- Job: separate the protection core of a cast resin current transformer from its secondary winding, and soften the pressure of the shrinking resin, which lowers the core's permeability.
- The core is an uncut ring of electrical steel with square edges: 76 mm inside, 116 mm outside, 70 mm long.
- 90 turns of 2 mm enamelled copper wire go directly on top, in one even layer. They carry about 36 V at ten times rated current, and are tested for one minute at 3 kV against the earthed core.
- A 2 mm earth wire comes out of the core radially, halfway along its length.
- With this part on, the ring may have a bore of no less than 68 mm, an outside of no more than 124 mm and a length of no more than 78 mm.
- Liquid epoxy surrounds the finished coil and cures at about 130 °C.
- The maker has a tape winder for round rings.
- Yearly need: 6,000.

A round ring suits the maker's tape winder, so this layer is lapped on and needs no mould.

Most of it is crepe paper, half-lapped. Crepe stretches round the ring's edges and gives under pressure. Polyester tape closes the outside: without it the liquid epoxy would soak the paper and set it hard, and the cushion would no longer yield. Both tapes insulate, so the layer makes no shorted turn round the core, and 36 V asks little of them. The 3 kV test asks more, but over 3 mm it is 1 kV/mm, which dry crepe and polyester film bear.

The build is 3 mm on every face. Lapping alone doesn't give that: outside, the same tape spreads over a longer way round, so 3 mm in the bore leaves only 3 × 73 / 120 = 1.8 mm there. Crepe strip wound flat round the outside first makes up the other 1.2 mm, and flat crepe rings fill out each end toward its outer edge.

The 3 mm takes the bore from 76 to 70 mm, where 90 turns lie at π × 68 / 90 = 2.4 mm, so the 2 mm wire still fits in one layer. The outside becomes 122 mm and the length 76 mm.

Over the core's square edges the tape forms a 3 mm radius, so the wire isn't drawn across a steel corner. One 2 mm radial hole at mid-length lets the earth wire out.

How much shrinkage pressure still reaches the steel has to be tested.

The model, in CadQuery:

```python
"""Core cushion. Half-lapped crepe paper on the protection core, shut against the resin by polyester tape."""

import cadquery as cq

CORE_ID = 76
CORE_OD = 116
PROTECTION_W = 70
CUSHION, WINDING, SCREEN = 3, 3, 1
TAPED = CUSHION + WINDING + SCREEN
EDGE = 0.5
EARTH_D = 2


def ring(bore, outside, width):
    return (
        cq.Workplane("XY", origin=(0, 0, -width / 2))
        .circle(outside / 2)
        .circle(bore / 2)
        .extrude(width)
    )


def make_protection_core():
    return ring(CORE_ID, CORE_OD, PROTECTION_W)


def radial(d):
    """The room of a lead that leaves a coil toward -y."""
    return (
        cq.Workplane("XZ")
        .workplane(offset=CORE_OD / 2 - EDGE)
        .circle(d / 2)
        .extrude(2 * TAPED)
    )


def covered(core_w, build):
    """A core with layers of that build on it."""
    return (
        ring(CORE_ID - 2 * build, CORE_OD + 2 * build, core_w + 2 * build)
        .edges("%CIRCLE")
        .fillet(build)
    )


def layer(core_w, build, inside):
    return covered(core_w, build).cut(inside.union(radial(EARTH_D)))


result = layer(PROTECTION_W, CUSHION, make_protection_core())
```
